I need the piece that ties together the two rear posts of an underwater robot's frame and holds what hangs there. Heights are from the ground, sideways distances from the frame's middle.

The posts are 30 mm square stainless tube, inner faces at ±175. A base rail runs between them, its top at 40. Two oil compensators, 1.2 kg each when full, hang in front at ±90, each on two M6 screws at heights 275 and 375. The tether's M32 gland sits at +108, height 490, with a nut 36 mm across flats. The head's cable passes through a grommet in a 32.5 mm hole at −108, same height. Hoses and cables get tied on nearby.

Someone may pull the tether backward with 200 N. It lives in pool and sea water. Two a year.

Everything lies in the plane of the posts, so one flat sheet does it: laser-cut 316, 6 mm thick, welded to the stainless tubes.

A band spans the 350 mm between the posts and tapers to 20 mm high where it meets them. Two 30 mm wide legs run down to the base rail and carry the compensators' 6.6 mm holes, so that weight goes straight into the rail.

The tether's pull bends the sheet the weak way. On a beam fixed at both posts, 200 N at 67 mm from one end gives 8.8 N m there, or 73 MPa over 20 × 6 mm. The gland sits 43 mm above the band's middle line and twists it, which adds up to 44 MPa in shear. Together that is about 105 MPa, half the yield of 316.

The eyes for gland and grommet are 46 mm across, so the gland nut's corners, 41.6 mm, land on metal. Three 5 mm holes above each leg take cable ties.

The part in build123d (millimetres):

```python
"""Bridge."""

import math
from functools import cache
from build123d import *

CLEAR = {2.5: 2.9, 3: 3.4, 4: 4.5, 5: 5.5, 6: 6.6, 8: 9, 12: 13}
POST = 30
BASE_TUBE = 40
POST_X = 190
RAIL_LENGTH = 2 * POST_X - POST
BRIDGE_T, BRIDGE_Z, BRIDGE_LEG_X, BRIDGE_LEG_W, GUIDE_X, GUIDE_Z, GUIDE_D, GUIDE_BORE = 6, 447, 90, 30, 108, 490, 46, 32.5
BRIDGE_HOLE, TIE_HOLES = 10, (5, 11, 432)  # three for cable ties over each leg: across, apart, height
COMPENSATOR_TOP = 400
COMPENSATOR_SCREWS = (25, 125)  # below its top


class Profile(BaseSketchObject):
    """A closed outline through (x, y). A third number treats that corner: a chamfer if positive, a radius if negative."""

    def __init__(self, *points, mode=Mode.ADD):
        corners = []
        for before, here, after in zip(points[-1:] + points[:-1], points, points[1:] + points[:1]):
            p, size = Vector(*here[:2]), here[2] if len(here) > 2 else 0
            u, v = (Vector(*before[:2]) - p).normalized(), (Vector(*after[:2]) - p).normalized()
            half = math.radians(u.get_angle(v)) / 2
            back = size if size >= 0 else -size / math.tan(half)
            crown = p + (u + v).normalized() * (size - size / math.sin(half)) if size < 0 else None
            corners.append((p + u * back, crown, p + v * back))
        edges = []
        for (a, crown, b), following in zip(corners, corners[1:] + corners[:1]):
            if (a - b).length > 1e-6:
                edges.append(Edge.make_line(a, b) if crown is None else Edge.make_three_point_arc(a, crown, b))
            edges.append(Edge.make_line(b, following[0]))
        face = Face(Wire(edges))
        super().__init__(face if face.normal_at().Z > 0 else -face, mode=mode)


def both_sides_x(x, y):
    return [(-x, y), (x, y)]


@cache
def make_bridge():
    """Ties the rear posts together, guides the cables and carries the compensators; y is height."""
    end, inner, outer, low = RAIL_LENGTH / 2, BRIDGE_LEG_X - BRIDGE_LEG_W / 2, BRIDGE_LEG_X + BRIDGE_LEG_W / 2, BRIDGE_Z - 22
    half = [(inner, low, -5), (inner, BASE_TUBE), (outer, BASE_TUBE), (outer, low, -5), (end, BRIDGE_Z - 10), (end, BRIDGE_Z + 10), (GUIDE_X, BRIDGE_Z + 26)]
    with BuildPart() as p:
        with BuildSketch():
            Profile(*half, *[(-c[0], *c[1:]) for c in half[::-1]])
            with Locations(*both_sides_x(GUIDE_X, GUIDE_Z)):
                Circle(GUIDE_D / 2)
                Circle(GUIDE_BORE / 2, mode=Mode.SUBTRACT)
            with Locations(*[c for down in COMPENSATOR_SCREWS for c in both_sides_x(BRIDGE_LEG_X, COMPENSATOR_TOP - down)]):
                Circle(CLEAR[6] / 2, mode=Mode.SUBTRACT)
            with Locations(*both_sides_x(GUIDE_X, BRIDGE_Z + 6)):
                Circle(BRIDGE_HOLE / 2, mode=Mode.SUBTRACT)
            with Locations(*both_sides_x(BRIDGE_LEG_X, TIE_HOLES[2])), GridLocations(TIE_HOLES[1], 0, 3, 1):
                Circle(TIE_HOLES[0] / 2, mode=Mode.SUBTRACT)
        extrude(amount=BRIDGE_T)
    return p.part


result = make_bridge()
```
